On the right wing of a folding-wing drone, the cloth ahead of the forearm has nothing to hold its front edge. Design the piece that does; we make five a year.

Measure along the forearm from the elbow pin, and forward from its axis. The cloth's edge should run straight from 89 mm along, 44 mm forward, to 190 mm along, 11 mm forward.

The forearm is a spar 6 mm wide. Up to 100 mm along, a plate 1.5 mm thick lies on top of it. The cloth's underside is 6 mm above the spar itself. A wrist socket begins at 142 mm and reaches 8.5 mm forward, and must stay free. When the elbow folds, a batten on the upper arm sweeps in from the front over the plate, 2.9 mm above it and out to 74 mm from the elbow pin; it must pass freely.

Air load is only about 60 Pa, but the piece is shaken at 4.5 beats a second, so it should be very light. It is glued on.

Sixty pascals on this small triangle come to well under 1 N, so low weight and a clean edge decide the shape. I use sintered PA12, which gives a thin floor, ribs and a rounded nose in one piece.

The floor is 0.9 mm thick. Three ribs stiffen it, standing 2.4 mm high with the floor included: two run out to the nose, and one runs along the forearm. They stay 2.1 mm below the cloth, and begin 83 mm from the elbow pin, beyond the batten's reach; the batten passes 2 mm above the floor. The nose is 4.2 mm wide and 4.5 mm high, with its upper front edge rounded to 2.6 mm, so the cloth lies over a smooth leading edge.

The floor is glued on the plate. Beyond the plate's end the spar lies 1.5 mm lower, so a foot of that height, 23 mm long, reaches down to it. Near the wrist the floor stays at least 9 mm or so forward of the axis at the socket's widest point, and leaves it free.

The part in build123d (millimetres):

```python
"""Right forearm support, built as the left one and mirrored.

The wing's sizes count from the shoulder pin: x ahead, y to the left, and z up from the middle of the spar, whose top is at z = 5.
In the finished piece the elbow pin stands at (-54.5, -77.8), and the forearm runs from there at 60 degrees to x, toward -y.
"""

from functools import cache
from math import acos, atan2, cos, degrees, dist, radians, sin, tan
from build123d import *

def polar(length, angle, start=(0, 0)):
    return (start[0] + length * cos(radians(angle)), start[1] + length * sin(radians(angle)))


def heading(a, b):
    return degrees(atan2(b[1] - a[1], b[0] - a[0]))


THIN = 1.5
SKIN = 11
UPPER_ARM = 95
UPPER_ARM_WAY = 125
FOREARM = 180
FOREARM_WAY = 60
ELBOW = polar(UPPER_ARM, UPPER_ARM_WAY)
WRIST = polar(FOREARM, FOREARM_WAY, ELBOW)
SPAR = (6, 10, 1)
FLANGE_END = 100
FOREARM_INSIDE = SPAR[1] / 2
FOREARM_TOP = FOREARM_INSIDE + THIN
KNUCKLE_ROOT = -23.5
KNUCKLE_END = -38
FOREARM_EDGE = ((28, 133), (50, 237))
SUPPORT_FLOOR, NOSE_WIDE = 0.9, 4.2


def figure(runs):
    """A face from its runs of outline in turn: two points are a line, three an arc."""
    edges = [Edge.make_line(*run) if len(run) == 2 else Edge.make_three_point_arc(*run) for run in runs if dist(run[0], run[-1]) > 1e-6]
    face = Face(Wire(edges))
    return Sketch([face if face.normal_at().Z > 0 else -face])


def outline(*corners):
    """A polygon; a corner given as (x, y, r) is rounded."""
    bends = []
    for before, (x, y, *r), after in zip(corners[-1:] + corners[:-1], corners, corners[1:] + corners[:1]):
        back, on = heading((x, y), before), heading((x, y), after)
        half = ((on - back + 180) % 360 - 180) / 2
        radius, slope = r[0] if r else 0, radians(abs(half))
        bends.append([polar(radius / tan(slope), back, (x, y)), polar(radius / sin(slope) - radius, back + half, (x, y)), polar(radius / tan(slope), on, (x, y))])
    return figure([run for bend, following in zip(bends, bends[1:] + bends[:1]) for run in (bend, [bend[2], following[0]])])


def lever(a, ra, b, rb):
    """Two circles and the tangents between them."""
    way, lean = heading(a, b), degrees(acos((ra - rb) / dist(a, b)))
    heel = [polar(ra, way + lean, a), polar(-ra, way, a), polar(ra, way - lean, a)]
    toe = [polar(rb, way + s * lean, b) for s in (-1, 0, 1)]
    return figure([heel, [heel[2], toe[0]], toe, [toe[2], heel[0]]])


def raise_(sketch, low, high, plane=Plane.XY, mode=Mode.ADD):
    """Extrudes an outline between two heights over a plane."""
    extrude(plane.offset(low) * sketch, high - low, dir=plane.z_dir, mode=mode)


def wrist_point(point):
    """A point given at the wrist, in the wing's own sizes."""
    return polar(point[1], FOREARM_WAY + 90, polar(point[0], FOREARM_WAY, WRIST))


def edge_support(floor, edge, low, ribs):
    """A thin floor with low ribs, and a rounded nose that gives the membrane its leading edge."""
    way = heading(*edge)
    nose = Plane((*edge[0], 0), x_dir=(*polar(1, way + 90), 0), z_dir=(*polar(1, way), 0))
    with BuildPart() as piece:
        raise_(outline((0, low), (NOSE_WIDE, low), (NOSE_WIDE, SKIN), (0, SKIN, 2.6)), 0, dist(*edge), nose)
        raise_(Location(edge[0], way) * outline((0, -1), (dist(*edge) - 0.1, -1, 4.6), (dist(*edge) - 0.1, NOSE_WIDE + 1), (0, NOSE_WIDE + 1)), low, SKIN, mode=Mode.INTERSECT)
        raise_(floor, low, low + SUPPORT_FLOOR)
        for a, b in ribs:
            raise_(lever(a, 0.95, b, 0.95), low, low + 2.4)
    return piece.part


@cache
def make_left_forearm_support():
    at = lambda along, across: wrist_point((along - FOREARM, across))
    inside = [polar(2.5, heading(*FOREARM_EDGE) + turn, p) for turn, p in zip((90, 135), FOREARM_EDGE)]
    floor = outline((*at(20, 0), 1.6), *inside, at(FOREARM + 7, -7), at(FOREARM + KNUCKLE_ROOT, -9.5), at(FOREARM + KNUCKLE_END - 4, -7), at(FOREARM + KNUCKLE_END - 8, 2), at(30, 2))
    with BuildPart() as piece:
        add(edge_support(floor, FOREARM_EDGE, FOREARM_TOP, [(at(84, 0), at(92, -39)), (at(118, 0), at(124, -28)), (at(87, -11.5), at(FOREARM - 12, -11.5))]))
        raise_(lever(at(FLANGE_END + 12, -0.5), 2, at(FOREARM + KNUCKLE_END - 11, -0.5), 2), FOREARM_INSIDE, FOREARM_TOP)  # a foot on the spar, beyond the flange
    return piece.part


piece = make_left_forearm_support()

with BuildPart() as twin_piece:
    add(mirror(piece, about=Plane.XZ, mode=Mode.PRIVATE))

result = twin_piece.part
```
